A 400 W servo inside a sealed cover has to lose about 40 W into the aluminium plate above it. The motor's upper flat, 27 mm wide and 75 long, lies parallel to the plate's underside and 20 mm below it; centred over the flat, the plate has two M5 threads, 46 mm apart along the motor and 10 deep. Design the piece that fills the gap, with a soft thermal pad (2.5 mm thick, 5 W/mK) between it and the motor to take up tolerances.

I need a short, wide metal path, so this is a plain 6061 bar, 70 x 25 x 18 mm, milled from flat stock. It covers nearly the whole of the motor's flat and stays inside its edges.

With the pad the stack is 20.5 mm in a 20 mm gap, so the pad is squeezed by 0.5 and touches everywhere. The pad dominates: 2 mm at 5 W/mK over about 1,590 mm² is 0.25 K/W, and the bar adds only 0.07. At 40 W that is about 13 K.

Two M5 screws pass through from the motor's side. Their heads sit in 10 mm counterbores, 6 deep, so they end 1 mm below the face and can't press through the pad. The aluminium stays bare.

The part in build123d (millimetres):

```python
"""Heat bridge, drawn upside down: z = 0 is the face on the plate's underside, and the counterbored face is toward the motor."""

from build123d import *

CLEARANCE = {3: 3.4, 4: 4.5, 5: 5.5, 6: 6.6, 8: 9}
HEAD_BORE = 10
BRIDGE_SIZE = (70, 25, 18)
BRIDGE_SCREWS = 46
BRIDGE_SEAT = 12
UP, DOWN = (Align.CENTER, Align.CENTER, Align.MIN), (Align.CENTER, Align.CENTER, Align.MAX)
SIDES = (-1, 1)
BRIDGE_HOLES = [(side * BRIDGE_SCREWS / 2, 0) for side in SIDES]


def sink(diameter, depth):
    Cylinder(diameter / 2, depth, align=DOWN, mode=Mode.SUBTRACT)


def at_height(points, z):
    return [(x, y, z) for x, y in points]


with BuildPart() as bridge:
    Box(*BRIDGE_SIZE, align=UP)
    with Locations(*at_height(BRIDGE_HOLES, BRIDGE_SIZE[2])):
        sink(CLEARANCE[5], BRIDGE_SIZE[2])
        sink(HEAD_BORE, BRIDGE_SIZE[2] - BRIDGE_SEAT)

result = bridge.part
```
